The upper run of a rubber track, which weighs 16 kg in all, needs a roller under its middle so that it doesn't sag onto the beam below. From the track's inner face it is 112 mm down to the beam, and the roller turns between two lugs 112 mm apart. Two rows of guide horns run along the track, 20 mm high and 58 mm wide over both rows at their root; the roller must let them pass and still keep the track in line. It runs on two 6204 bearings, 56 mm apart, each with room outboard for a 47 mm seal, 8 mm deep, and a spacer with a 37 mm collar lies between them. Grit is constant. Make 600 a year.

The horns shape this roller: two rims with a deep groove between them. At 600 a year, sand casting gives that groove without cutting it from solid, and ductile iron stands grit and knocks.

The groove is 64 mm wide at the rims, 3 mm more than the horns on each side. Its walls are coned 10 degrees, so that the pattern leaves the sand. The hub is 57 mm outside, which leaves 5 mm round the bearings. With a diameter of 104 mm the groove is 23.5 mm deep, so the 20 mm horns clear the hub by 3.5 mm, and the roller clears the beam by about 8.

Rims and webs are 4.5 mm thick, as the load is small. Width over the rims is 104 mm, 4 mm short of each lug. The treads, the end faces and the 46.98 mm bearing seats are turned. The seats are tight because the outer rings turn with the roller. The cored 40 mm bore stays as cast and clears the spacer's collar.

The part in CadQuery (millimetres):

```python
"""Carrier roller."""

import math
import cadquery as cq

CARRIER_WHEEL = (104, 104)
RIM_T, WEB_T, WHEEL_GAP = 4.5, 4.5, 64  # the gap passes the guide horns
HUB_D, HUB_L, HUB_CORE = 57, 100, 40
WHEEL_CONE, WHEEL_SEAT = 10, 46.98  # the seat is N7, for a turning outer ring
B6204 = (20, 47, 14)
SEAL_ROOM = 8
BEARING_SPAN = HUB_L - 2 * (B6204[2] + SEAL_ROOM)


def web_face(size, r):
    """Where the gap's wall lies at that radius: the webs are coned, to leave the sand."""
    return WHEEL_GAP / 2 - (size[0] / 2 - r) * math.tan(math.radians(WHEEL_CONE))


size = CARRIER_WHEEL

r, end, seat, face = size[0] / 2, size[1] / 2, WHEEL_SEAT / 2, HUB_L / 2
hub, bore = HUB_D / 2, HUB_CORE / 2
roots = [(hub, web_face(size, hub)), (r - RIM_T, web_face(size, r - RIM_T) + WEB_T), (hub, web_face(size, hub) + WEB_T)]

wheel = (
    cq.Workplane("XZ")
    .polyline([
        (bore, 0), (hub, 0), roots[0], (r, web_face(size, r)),
        (r, end - 1), (r - 1, end), (r - RIM_T, end), *roots[1:],
        (hub, face), (seat + 0.5, face), (seat, face - 0.5),
        (seat, BEARING_SPAN / 2), (bore, BEARING_SPAN / 2),
    ])
    .close()
    .revolve(360, (0, 0, 0), (0, 1, 0))
    .edges("%CIRCLE")
    .filter(lambda e: any(math.dist((e.radius(), e.Center().z), root) < 0.01 for root in roots))
    .fillet(3)
)
wheel = wheel.mirror("XY", union=True)

result = wheel
```
